- Needed: 40 a year, for the suspension forks of a slow field robot.
- Job: keep a fork's two crowns apart, so that a blow from the wheel cannot push the lower one up its shaft.
- Shaft: runs through the middle, 22.04 mm in diameter, and must go in without force.
- Crowns: flat bosses of 38 mm diameter, facing each other 170 mm apart and square to the shaft. Each has a 5 mm wide keyway beside the shaft.
- Room: nothing else within 40 mm of the shaft's axis.
- Load: 1 kN along the axis when the fork bottoms. The shaft and the fork's legs take the bending.
- Exposed to dew, dust and mud.

This is a pure spacer, so a plain length of 6061-T6 tube is enough. A 1.8 mm wall at this diameter is not a usual stock size, so thicker drawn tube is sawn a little long, then turned and bored to size in the lathe, the bore from both ends. There it is also faced square to 170 mm, the distance between the crowns, and deburred.

The bore of 22.4 mm clears the shaft by 0.18 mm all round. It slides on freely and still sits central on the bosses. The outside is 26 mm, well within their 38 mm, so both ends bear all round except over the keyway.

The 1.8 mm wall gives a section of 137 mm². Under 1 kN that is about 7 MPa, so strength does not decide the wall. What matters is that the ends are square, since they seat the crowns. The tube is anodised because it stands in the open.

The part in FreeCAD (millimetres):

```python
"""Steerer. Lies round the vertical shaft and spaces the crowns."""

import FreeCAD as App
import Part
from FreeCAD import Vector

HOUSING_Z = 880
CROWN_T = 15
CROWN_Z = [680, HOUSING_Z - CROWN_T]
STEERER_D, STEERER_WALL = 26, 1.8
STEERER_L = CROWN_Z[1] - CROWN_Z[0] - CROWN_T

bore = STEERER_D - 2 * STEERER_WALL

tube = Part.makeCylinder(STEERER_D / 2, STEERER_L)
result = tube.cut(Part.makeCylinder(bore / 2, STEERER_L))
Part.show(result)
```
